Eggs, fruit and cups are held between two soft faces on a gripper's fingertips. This part is one such face. Datum: the fingertip's flat front, which is vertical.
- The front is 14 mm wide and offers about 29 mm of height.
- It has two upright cells side by side, each 22.6 × 4 mm at the mouth, centred 2.8 mm either side of the middle, starting 1.1 mm below the front's upper edge and more than 2 mm deep.
- The gripping plane lies 1.5 mm in front of the fingertip.
- Under grip the finger leans back by about 0.3°, lower end outward; the face should then be upright.
- Friction on the work: at least 0.6. Normal force: up to 43 N.
- It must not creep sideways or peel off in 300,000 grips.
- 3,000 a year.

Friction of 0.6 on smooth things calls for rubber. Nitrile (NBR) is pressed in a simple two-part mould, which suits a piece this small.

The face is 24.5 × 13 mm, half a millimetre inside the fingertip's sides. Spread over it, 43 N is only 0.14 N/mm², so the rubber is not overloaded. It is 1.5 mm thick at the lower edge and 0.13 mm less at the top. That slope is the 0.3° by which the finger leans back, so the pad ends up flat against the work.

Glue alone would carry every sideways pull in shear. Two keys on the back, 2 mm deep, enter the fingertip's cells with 0.05 mm of room all round. They take the shear and place the pad while the glue sets. The sides slope by 3° to leave the mould, and the front edges are rounded by 0.4 mm so that they don't catch and start to peel.

The part in CadQuery (millimetres):

```python
"""Pad. Its two keys enter the fingertip's cells.

x points into the fingertip, y up and z across. The fingertip's front lies at x = -6.5, its upper edge at y = -16 and its middle at z = 0.
"""

from math import radians, tan
import cadquery as cq

PAD_FACE = 8  # from the origin to the gripping face, toward -x
FINE_DRAFT = 0.6  # degrees; the keys
TIP_FACE = -6.5
CELL_TOP, CELL_LENGTH, CELL_W, CELL_Z = -17.1, 22.6, 4, 2.8
PAD_TOP, PAD_LENGTH, PAD_W, PAD_KEY = -16.1, 24.5, 13, 2
TOE_IN = 0.3  # of each pad, so that it bears flat once the grip has taken up the pivots' play


def outline(width, height, r, inset=0):
    """The rectangle with rounded corners, drawn in all round by inset."""
    return cq.Sketch().rect(width - 2 * inset, height - 2 * inset).vertices().fillet(r - inset)


def lean(height, draft):
    """How far a drafted wall draws in over a height."""
    return abs(height) * tan(radians(draft))


def tip_cells(x0, x1, inset=0):
    """Two cells side by side behind the pad, narrowing from x0 to x1."""
    cells = cq.Workplane("YZ")
    for side in (1, -1):
        mouth = outline(CELL_LENGTH, CELL_W, 0.8, inset)
        end = outline(CELL_LENGTH, CELL_W, 0.8, inset + lean(x1 - x0, FINE_DRAFT))
        cell = (
            cq.Workplane("YZ", origin=(x0, CELL_TOP - CELL_LENGTH / 2, side * CELL_Z))
            .placeSketch(mouth, end.moved(cq.Location(cq.Vector(0, 0, x1 - x0))))
            .loft(ruled=True)
        )
        cells = cells.add(cell)
    return cells


back = outline(PAD_LENGTH, PAD_W, 1)
front = outline(PAD_LENGTH, PAD_W, 1, lean(-PAD_FACE - TIP_FACE, 3))
back_place = cq.Location(cq.Vector(PAD_TOP - PAD_LENGTH / 2, 0, TIP_FACE))
# the front turns about its lower edge
front_place = cq.Location(
    cq.Vector(PAD_TOP - PAD_LENGTH, 0, -PAD_FACE), cq.Vector(0, 1, 0), -TOE_IN
) * cq.Location(cq.Vector(PAD_LENGTH / 2, 0, 0))

pad = (
    cq.Workplane("YZ")
    .placeSketch(back.moved(back_place), front.moved(front_place))
    .loft(ruled=True)
    .faces("<X")
    .edges()
    .fillet(0.4)
)
for key in tip_cells(TIP_FACE, TIP_FACE + PAD_KEY, 0.05).vals():
    pad = pad.union(cq.Workplane(obj=key))

result = pad
```
